This sliding sleeve of a lathe's tailstock holds a live centre with an MT5 shank and presses it into the end of a long shaft; a nut on the centre pushes against the sleeve's nose to draw it off. Measured from the front face of its cast-iron barrel (100 mm bore, 330 mm long), the nose stands out 35 mm when drawn back and 135 mm when advanced, a fixed key 12 mm wide and 20 mm long sits 135 mm inside with its tip 44.5 mm from the axis, and the shoulder of a piston rod with 40 mm of M30 x 2 thread lies 305 mm inside when drawn back. Thrust reaches 12.5 kN, cut and workpiece add 5.6 kN sideways 108 mm before the nose, chips and coolant reach the front wiper's 99.6 mm lip, and 400 are made yearly.

From nose to rod shoulder the quill measures 35 + 305 = 340 mm, so 205 mm still lie in the barrel at full stroke. Its outside is 99.97 mm, for 0.03 mm of play.

The side load bends it most at the barrel's mouth: 5.6 kN x 243 mm = 1.36 kN m. With the socket inside, the section there has 96,200 mm³, which gives 14 MPa. Wear matters more than strength, so it is turned from 31CrMoV9 and nitrided, then ground outside and in the MT5 socket.

The key's slot, 12.1 mm wide, runs from 154 to 286 mm behind the nose, and the key stops 6 mm short of either end. It starts where the socket is about to end, which leaves the wall round the centre whole.

The rear thread is 46 mm deep for the rod's 40 mm. The nose tapers to 96 mm to enter the wiper's lip. As the nut draws the centre off, no drift slot is cut.

The part in build123d (millimetres):

```python
"""Quill. z runs from the nose's face back to the rod's shoulder; drawn back, the barrel's front face lies at z = 35."""

import math
from build123d import *

QUILL_D = 100
QUILL_LENGTH = 340
QUILL_OUT = 35
QUILL_STROKE = 100
QUILL_PLAY = 0.03
QUILL_KEY_X = 135
QUILL_SLOT = (12, 44)
QUILL_BORE = 28
QUILL_THREAD = (30, 2, 46)
MT5_D = 44.399
MT5_TAPER = 0.0526
QUILL_SOCKET = 156
QUILL_PILOT = (35, 160)
RIGHT = (1, 0, 0)
BACK = (0, 1, 0)
UP = (0, 0, 1)
CUT = Mode.SUBTRACT
SECTION = {"x": Plane.YZ, "y": Plane.XZ, "z": Plane.XY}  # a section across x is drawn in (y, z), across y in (x, z)
DIRECTION = {"x": Vector(RIGHT), "y": Vector(BACK), "z": Vector(UP)}


def section_at(axis, at):
    return Plane(DIRECTION[axis] * at, SECTION[axis].x_dir, SECTION[axis].z_dir)


def outline(plane, points):
    """A closed sketch; a third number rounds that corner."""
    with BuildSketch(plane) as sketch:
        Polygon(*[p[:2] for p in points], align=None)
        for p in points:
            if len(p) > 2:
                fillet(sketch.vertices().sort_by_distance((p[0], p[1], 0))[0], p[2])
    return sketch.sketch


def boss(axis, start, end, diameter, *centres, mode=Mode.ADD):
    """Cylinders along an axis."""
    plane = section_at(axis, (start + end) / 2)
    with Locations(*[plane.location * Pos(c[0], c[1]) for c in centres or [(0, 0)]]):
        Cylinder(diameter / 2, abs(end - start), mode=mode)


def bore(axis, start, end, diameter, *centres):
    boss(axis, start, end, diameter, *centres, mode=CUT)


def chamfered(points, size):
    """An outline with its square outside corners broken."""
    spots = [Vector(p[:2]) for p in points]
    sense = math.copysign(1, sum(spots[k - 1].cross(spots[k]).Z for k in range(len(spots))))
    broken = []
    for k, spot in enumerate(spots):
        before, after = (spot - spots[k - 1]), (spots[(k + 1) % len(spots)] - spot)
        square = sense * before.normalized().cross(after.normalized()).Z > 0.999
        if square and spot.X and len(points[k]) == 2 and min(before.length, after.length) > 2 * size:
            broken += [tuple(spot - before.normalized() * size)[:2], tuple(spot + after.normalized() * size)[:2]]
        else:
            broken.append(points[k])
    return broken


def turned(*points, edge=0, mode=Mode.ADD):
    """A profile of (diameter, z) revolved about z."""
    half = [(p[0] / 2, *p[1:]) for p in points]
    return revolve(outline(Plane.XZ, chamfered(half, edge) if edge else half), Axis.Z, mode=mode)


def keyseat(width, floor, top, start, end, mode=CUT):
    """A round-ended key or its seat, on the +y side of a shaft along z."""
    with BuildSketch(section_at("y", floor)) as slot:
        with Locations((0, (start + end) / 2)):
            SlotOverall(end - start, width, rotation=90)
    extrude(slot.sketch, top - floor, dir=BACK, mode=mode)


def morse_taper(start, end, mode=Mode.ADD):
    turned((0, start), (MT5_D - start * MT5_TAPER, start), (MT5_D - end * MT5_TAPER, end), (0, end), mode=mode)


def quill_slot():
    key, (width, floor) = QUILL_OUT + QUILL_KEY_X, QUILL_SLOT
    return width + 0.1, floor, QUILL_D, key - 16, key + QUILL_STROKE + 16


outside, (thread, _, depth) = QUILL_D - QUILL_PLAY, QUILL_THREAD
with BuildPart() as quill:
    turned((QUILL_BORE, 0), (QUILL_D - 4, 0), (outside, 4), (outside, QUILL_LENGTH - 3), (QUILL_D - 3, QUILL_LENGTH), (QUILL_BORE, QUILL_LENGTH))
    morse_taper(0, QUILL_SOCKET, CUT)  # MT5 socket
    bore("z", 0, QUILL_PILOT[1], QUILL_PILOT[0])
    bore("z", QUILL_LENGTH - depth, QUILL_LENGTH, thread)
    keyseat(*quill_slot())

result = quill.part
```
